In a 400 V motor drive, the middle phase's 140 A must get from an M10 terminal stud to an M6 rectifier terminal 272 mm higher, 12.5 mm to the right and 67 mm further back than the stud's seat. On the way it shares an 88 by 11 mm opening through a magnetic core, 45 to 69 mm above the stud, with the other two phases, and it feeds and carries a circuit board at two M4 points, 80 and 195 mm above the stud. The neighbouring phases run 31.5 mm to either side (35 mm at the rectifier), another live bar's edge lies 15 mm above the rectifier terminal, 8 mm is wanted between bare bars, and a fault may reach 15 kA peak; 2,000 a year.

Fault force and heating set the section. Two phases at 31.5 mm push each other with 2e-7 × 15,000² / 0.0315 = 1.4 kN/m. Over the whole 272 mm, a 20 × 3 mm strip on edge to that force sees about 66 MPa, well within half-hard copper. At 140 A it carries 2.3 A/mm², and 3.6 beside the 7.1 mm holes for the board's pressed-in standoffs. The gap to the next phase is 11.5 mm, and about 8 mm where the bars slant.

The strip is laser cut, bent, deburred and tinned. The sideways jog is cut in the flat, so only the step back needs bending. Both lie above the board's points; the lower end stays straight and can be threaded through the core. The standoffs are pressed in afterwards.

At the rectifier the foot ends only 7 mm past its hole's centre. That leaves 8 mm to the live bar above; an 11 mm end would leave 4 mm.

The model, in build123d:

```python
"""Mains bar L2, lying on its back: X to the right, Y up, Z toward the viewer; the origin is the middle of its seat on the stud.

In the places below, x is to the right, z up and d out from the wall.
"""

from build123d import *

def grid(xs, zs):
    return [(x, z) for z in zs for x in xs]


def pair(offset, middle=0):
    return (middle - offset, middle + offset)


def about(centres, offsets):
    return [(x + u, z + v) for x, z in centres for u, v in offsets]


CLEAR = {3: 3.4, 4: 4.5, 5: 5.5, 6: 6.6, 8: 9, 10: 10.5}
BAR_STANDOFF = 7.1  # clinch standoff M4, across
WIDTH = 330
HEIGHT = 865
HALF = WIDTH / 2
SHEET = 1.5
DUCT = 135  # depth of the air duct; the heat sink's face lies here
BAY = DUCT + SHEET  # back of the sealed compartment
MODULE_HEIGHT = 30
IGBT_X, CHOPPER_X, INVERTER_Z = (-64, 0, 64), 120, 350
RECTIFIER_X, RECTIFIER_Z = (-120, -85, -50), 490
PITCH_62 = 28
PITCH_34 = 23
GATE_TAB_X = (8.5, 13)
GATE_PAIR_X = sum(GATE_TAB_X) / 2
IGBTS, RECTIFIERS, CHOPPER = grid(IGBT_X, [INVERTER_Z]), grid(RECTIFIER_X, [RECTIFIER_Z]), (CHOPPER_X, INVERTER_Z)
OUTPUTS = about(IGBTS, [(0, -PITCH_62)]) + about([CHOPPER], [(0, -PITCH_34)])  # U, V, W, brake
RECTIFIER_AC, RECTIFIER_MINUS = about(RECTIFIERS, [(0, -PITCH_34)]), about(RECTIFIERS, [(0, PITCH_34)])
BUS = DUCT + MODULE_HEIGHT  # level of every module, capacitor and choke terminal
CHOKE_Z = 662
LEG = 40
COIL_Z = pair(LEG, CHOKE_Z)  # plus, minus
CHOKE_POST_X = 20
CHOKE_POSTS = grid(pair(CHOKE_POST_X), COIL_Z)
BAR = 3
BAR_WIDTH = 20
LINK = 2.5
FILM = 0.5
PLUS_LEVEL = BUS + LINK + FILM
LINK_TOP = PLUS_LEVEL + LINK
TAIL_JOINT = 456
FEED_WIDTH, MINUS_RETURN_X = 16, 60
MINUS_FEED_X = sum(RECTIFIER_X[1:]) / 2 + GATE_PAIR_X  # midway between two modules' gate tabs, 7 from each
PLUS_JOINT, MINUS_JOINT = (CHOKE_POST_X, TAIL_JOINT), (MINUS_RETURN_X, TAIL_JOINT)
INSULATORS = grid((CHOKE_POST_X, MINUS_RETURN_X), [525])
TERMINAL_Z, POLE, BLOCK_X = 195, 31.5, (-97.5, 0, 97.5)  # each bay takes the 28 palm of a DIN 46235 lug for 95 mm2
MAINS_X, MOTOR_X, BRAKE_X = ((x - POLE, x, x + POLE) for x in BLOCK_X)
SPACER = 50
SHELF_SHEET = 2.5
SHELF = BAY + SPACER  # underside of the terminal plate
SHELF_TOP = SHELF + SHELF_SHEET
BLOCK_HEIGHT = 17
RISER = 26
MOTOR_LEVEL = SHELF_TOP + BLOCK_HEIGHT
MAINS_LEVEL = MOTOR_LEVEL + RISER
BAR_END, MOTOR_JOG, MAINS_JOG, MAINS_STEP = TERMINAL_Z - 12, (238, 273), (412, 437), 450
DC_STEP, DC_STUD_Z = 231, 249
DC_STUDS = grid(BRAKE_X[:2], [DC_STUD_Z])
FILTER_POSTS = grid(MAINS_X, (275, 390))
FUSE_POSTS = grid((CHOKE_POST_X, MINUS_RETURN_X), pair(26, 573))  # in the return bars


def terminal_bar(x, jog, end, levels, more_holes=(), past=11):
    """A bar from the stud at x, with a sideways jog between two heights, to an M6 screw at end."""
    path = [(x, BAR_END), (x, jog[0]), (end[0], jog[1]), (end[0], end[1] + past)]
    return ([(path, BAR_WIDTH)], levels,
            [([(x, TERMINAL_Z)], CLEAR[10]), ([end], CLEAR[6]), *more_holes])


def stepped(start, z, end):
    return [(0, start), (z, start), (z, end), (HEIGHT, end)]


RECTIFIER_EDGE, MINUS_FEED_Z = RECTIFIER_X[0] - 10, RECTIFIER_Z + PITCH_34 + 3
BARS = {
    **{f"Mains bar L{k + 1}": terminal_bar(x, MAINS_JOG, RECTIFIER_AC[k], stepped(MAINS_LEVEL, MAINS_STEP, BUS),
                                           [(FILTER_POSTS[k::3], BAR_STANDOFF)], past=7) for k, x in enumerate(MAINS_X)},
    **{f"Motor bar {phase}": terminal_bar(x, MOTOR_JOG, end, [(0, MOTOR_LEVEL)]) for phase, x, end in zip("UVW", MOTOR_X, OUTPUTS)},
    "Brake bar": terminal_bar(BRAKE_X[2], MOTOR_JOG, OUTPUTS[3], [(0, MOTOR_LEVEL)]),
    "Minus link": terminal_bar(BRAKE_X[0], (TERMINAL_Z, DC_STEP), DC_STUDS[0], stepped(MOTOR_LEVEL, DC_STEP, BUS + LINK)),
    "Plus link": terminal_bar(BRAKE_X[1], (TERMINAL_Z, DC_STEP), DC_STUDS[1], stepped(MOTOR_LEVEL, DC_STEP, LINK_TOP)),
    "Plus feed bar": ([([(RECTIFIER_EDGE, RECTIFIER_Z), (-CHOKE_POST_X, RECTIFIER_Z)], FEED_WIDTH),
                       ([(-CHOKE_POST_X, RECTIFIER_Z - 8), (-CHOKE_POST_X, COIL_Z[0] + 12)], BAR_WIDTH)],
                      [(0, BUS)], [(CHOKE_POSTS[:1], CLEAR[8]), (RECTIFIERS, CLEAR[6])]),
    "Minus feed bar": ([([(RECTIFIER_EDGE, MINUS_FEED_Z), (RECTIFIER_X[-1] + 10, MINUS_FEED_Z)], BAR_WIDTH),
                        ([(MINUS_FEED_X, MINUS_FEED_Z), (MINUS_FEED_X, COIL_Z[1])], FEED_WIDTH),
                        ([(MINUS_FEED_X - FEED_WIDTH / 2, COIL_Z[1]), (12 - CHOKE_POST_X, COIL_Z[1])], BAR_WIDTH)],
                       [(0, BUS)], [(CHOKE_POSTS[2:3], CLEAR[8]), (RECTIFIER_MINUS, CLEAR[6])]),
    "Plus return bar": ([([(CHOKE_POST_X, TAIL_JOINT - 11), (CHOKE_POST_X, COIL_Z[0] + 12)], BAR_WIDTH)],
                        [(0, BUS)], [([PLUS_JOINT], 6), (INSULATORS[:1], CLEAR[6]), (CHOKE_POSTS[1:2], CLEAR[8]), (FUSE_POSTS[::2], BAR_STANDOFF)]),
    "Minus return bar": ([([(MINUS_RETURN_X, TAIL_JOINT - 11), (MINUS_RETURN_X, COIL_Z[1]), (CHOKE_POST_X - 12, COIL_Z[1])], BAR_WIDTH)],
                         [(0, BUS + LINK), (TAIL_JOINT + 20, BUS + LINK), (TAIL_JOINT + 40, BUS), (HEIGHT, BUS)],
                         [([MINUS_JOINT, INSULATORS[1]], CLEAR[6]), (CHOKE_POSTS[3:], CLEAR[8]), (FUSE_POSTS[1::2], BAR_STANDOFF)]),
}
CUT, KEEP = Mode.SUBTRACT, Mode.INTERSECT


def front(datum, d=None):
    """Sketch in (x, z) at depth d; it extrudes toward the viewer."""
    return Plane((-datum[0], -datum[1], 0 if d is None else d - datum[2]), x_dir=(1, 0, 0), z_dir=(0, 0, 1))


def flank(datum, x):
    """Sketch in (z, d) at x; it extrudes to the right."""
    return Plane((x - datum[0], -datum[1], -datum[2]), x_dir=(0, 1, 0), z_dir=(1, 0, 0))


def holes(points, diameter, mode=CUT):
    with Locations(*points):
        Circle(diameter / 2, mode=mode)


def outline(points, radii=(), mode=Mode.ADD):
    """A closed figure; radii round its corners in turn."""
    clockwise = sum(a[0] * b[1] - b[0] * a[1] for a, b in zip(points, [*points[1:], points[0]])) < 0
    with BuildSketch() as figure:
        Polygon(*(points[::-1] if clockwise else points), align=None)
        for point, radius in zip(points, radii):
            if radius:
                fillet(figure.vertices().sort_by_distance((*point, 0))[0], radius)
    add(figure.sketch, mode=mode)


def headings(path):
    return [(Vector(b) - Vector(a)).normalized() for a, b in zip(path, path[1:])]


def beside(path, gap):
    """The path moved to its left, with mitred corners."""
    normals = [Vector(-way.Y, way.X) for way in headings(path)]
    shifts = [(a + b) * (gap / (1 + a.dot(b))) for a, b in zip([normals[0], *normals], [*normals, normals[-1]])]
    return [(u + shift.X, v + shift.Y) for (u, v), shift in zip(path, shifts)]


def folded(path, thickness):
    """Section of a bent sheet. The path is one of its faces; the metal lies to its left."""
    ways = headings(path)
    near = [2 * thickness if a.cross(b).Z > 0 else thickness for a, b in zip(ways, ways[1:])]
    far = [3 * thickness - radius for radius in near]
    outline([*path, *beside(path, thickness)[::-1]], [0, *near, 0, 0, *far[::-1], 0])


def track(path, width, radius=2):
    """Outline of a flat bar along its centre line."""
    ways = headings(path)
    path = [path[0], *(p for p, a, b in zip(path[1:], ways, ways[1:]) if abs(a.cross(b).Z) > 1e-6), path[-1]]
    outline([*beside(path, -width / 2), *beside(path, width / 2)[::-1]], [radius] * 2 * len(path))


def bar_datum(name):
    """A bar's origin lies under its first hole."""
    run, levels, drillings = BARS[name]
    return (*drillings[0][0][0], levels[0][1])


name = "Mains bar L2"

run, levels, drillings = BARS[name]
datum = bar_datum(name)
flat = len(levels) == 1
with BuildPart() as bar:
    with BuildSketch(front(datum, min(d for z, d in levels))):
        for path, width in run:
            track(path, width)
        for points, diameter in drillings:
            holes(points, diameter)
    extrude(amount=BAR if flat else MAINS_LEVEL + BAR - BUS)
    if not flat:
        with BuildSketch(flank(datum, -HALF)):
            folded(levels, BAR)
        extrude(amount=WIDTH, mode=KEEP)

result = bar.part
```
